- The male connector on top of a prosthetic foot; the leg tube's receiver grips it with four M8 set screws at 15 N m.
- Datum: z = 0 at the top of the aluminium dome it stands in, on the leg axis.
- Receiver side, fixed: four flats, 17 mm across at the top, z = 11.5, leaning in 15° toward the foot.
- Dome side: round recess 20.7 mm across, 3 mm deep; below it a square pocket, 14 mm across with 3 mm corner radii, floor at z = −13.5, its mouth chamfered 1 mm.
- An M8 screw comes up through the pocket floor, ends at z = −5.8 and pulls with 15.6 kN.
- The flats must stay square to the foot for life.
- Worst load: 3,098 N at the toe, 350 N m about z = 0, shared with the dome through the receiver.
- Rain, sweat, −20 to 50 °C. 1,500 a year.

Each set screw presses with about 15 / (0.2 × 0.008) = 9.4 kN on a small spot, so the flats must be hard. Stainless 420 at 40 HRC resists both the screws and the weather. The round form is turned from bar; spigot and flats are then milled.

A 20.5 mm collar fills the recess and seats on its floor, carrying the screw's pull. The 13.9 mm square spigot below has 0.1 mm of play in its pocket, which dry would let it turn about 0.8° either way; it is bonded in, and the cured adhesive fills the play and stops any turning. Its 3.2 mm corners clear the pocket's, so it bears on its flats only, and at 10 mm long it stops 0.5 mm short of the pocket floor. The 1 mm radius at its root fits inside the mouth's chamfer.

The M8 thread is blind. Its core hole ends at z = −1.4, inside the collar, and the 7 mm hexagon socket in the top stops at z = 4.5 with its pilot hole. The 5.9 mm between them stays solid, where the head is narrowest.

The model, in build123d:

```python
"""Pyramid."""

import math
from build123d import *

COLLAR_D = 20.5
COLLAR_SINK = 3
EDGE_BREAK = 0.3
SPIGOT_AF, SPIGOT_R, SPIGOT_H, SPIGOT_PLAY, LEAD_IN = 14, 3, 13, 0.1, 0.5  # square, so that the flats stand true to the foot; bonded in its play
SPIGOT_CORNER = SPIGOT_R + 0.2
SPIGOT_BLEND = 1  # at the spigot's root; a chamfer of this size on the pocket's mouth clears it
PYRAMID_H, PYRAMID_AF, PYRAMID_LEAN = 11.5, 17, 15
HEAD_D, HEAD_LEAN, HEAD_ROUND = 20, 12, 1.2  # the turned cone that is left at the corners
FLAT_H, FLAT_BLEND, NECK_BLEND = 10, 1, 1
COLLAR_EDGE, COLLAR_SLOPE, COLLAR_ROUND = 1, 20, 0.8
SOCKET_AF, SOCKET_DEPTH, SOCKET_MOUTH = 7, 6, 8.4  # the hexagon socket in its top
PILOT_D, PILOT_DEPTH = SOCKET_AF - 0.1, SOCKET_DEPTH + 1  # leaves room for the broach's chips
THREAD_DEPTH, CORE_DEPTH = 9.6, 11.6  # M8, from below; it ends in the collar and leaves the neck solid
M8 = 8
M8_CORE = 6.8


def sin(degrees):
    return math.sin(math.radians(degrees))


def cos(degrees):
    return math.cos(math.radians(degrees))


def tan(degrees):
    return math.tan(math.radians(degrees))


def sloped(x, z, degrees):
    """A plane through (x, 0, z) that rises toward the heel."""
    return Plane((x, 0, z), x_dir=(cos(degrees), 0, sin(degrees)), z_dir=(-sin(degrees), 0, cos(degrees)))


FROM_BELOW = Rot(X=180)


def meet(a, slope_a, b, slope_b):
    """Where two lines of the side view cross, each given by a point (x, z) and its slope in degrees."""
    x = (b[1] - a[1] + a[0] * tan(slope_a) - b[0] * tan(slope_b)) / (tan(slope_a) - tan(slope_b))
    return x, a[1] + (x - a[0]) * tan(slope_a)


def fair(corners):
    """Straights from corner to corner, each (u, v, radius), joined by arcs."""
    points, edges = [Vector(*c[:2]) for c in corners], []
    last = points[0]
    for before, corner, after, (_, _, radius) in zip(points, points[1:], points[2:], corners[1:]):
        way_in, way_out = (corner - before).normalized(), (after - corner).normalized()
        reach = radius * tan(way_in.get_angle(way_out) / 2)
        assert (corner - way_in * reach - last).dot(way_in) > 0, corner
        edges.append(Edge.make_line(last, corner - way_in * reach))
        last = corner + way_out * reach
        if radius:
            edges.append(Edge.make_tangent_arc(corner - way_in * reach, way_in, last))
    return Wire([*edges, Edge.make_line(last, points[-1])])


def pyramid_outline():
    """The turned head from the collar's rim to the top, as corners (r, z, radius)."""
    neck = meet((COLLAR_D / 2, COLLAR_EDGE), -COLLAR_SLOPE, (HEAD_D / 2, PYRAMID_H), 90 - HEAD_LEAN)
    return [(COLLAR_D / 2, -COLLAR_SINK, 0), (COLLAR_D / 2, COLLAR_EDGE, COLLAR_ROUND), (*neck, NECK_BLEND), (HEAD_D / 2, PYRAMID_H, HEAD_ROUND), (0, PYRAMID_H, 0)]


FLAT = sloped(PYRAMID_AF / 2, PYRAMID_H, -PYRAMID_LEAN)  # its Z runs up the flat that faces the heel

with BuildPart() as flat:
    with Locations(FLAT.offset(-FLAT_H)):
        Box(10, 2 * COLLAR_D, 2 * FLAT_H, align=(Align.MIN, Align.CENTER, Align.MIN))
    fillet(flat.edges().filter_by(Axis.Y).sort_by(Axis.X)[0], FLAT_BLEND)
with BuildPart() as pyramid:
    with BuildSketch(Plane.XZ):
        with BuildLine():
            head = fair(pyramid_outline())
            add(head)
            Polyline(head @ 1, (0, -COLLAR_SINK), head @ 0)
        make_face()
    revolve(axis=Axis.Z)
    with PolarLocations(0, 4):
        add(flat.part, mode=Mode.SUBTRACT)
    with BuildSketch():
        RectangleRounded(SPIGOT_AF - SPIGOT_PLAY, SPIGOT_AF - SPIGOT_PLAY, SPIGOT_CORNER)
    extrude(amount=-SPIGOT_H)
    fillet(pyramid.faces().filter_by(Plane.XY).sort_by(Axis.Z)[1].inner_wires()[0].edges(), SPIGOT_BLEND)
    chamfer(pyramid.faces().sort_by(Axis.Z)[0].edges(), LEAD_IN)
    with Locations((0, 0, PYRAMID_H)):
        CounterSinkHole(PILOT_D / 2, SOCKET_MOUTH / 2, PILOT_DEPTH, 90)
    with BuildSketch(Plane.XY.offset(PYRAMID_H)):
        RegularPolygon(SOCKET_AF / 2, 6, major_radius=False)
    extrude(amount=-SOCKET_DEPTH, mode=Mode.SUBTRACT)
    with Locations(Pos(Z=-SPIGOT_H) * FROM_BELOW):
        CounterSinkHole(M8 / 2, M8 / 2 + EDGE_BREAK, THREAD_DEPTH, 90)
        Hole(M8_CORE / 2, CORE_DEPTH)

result = pyramid.part
```
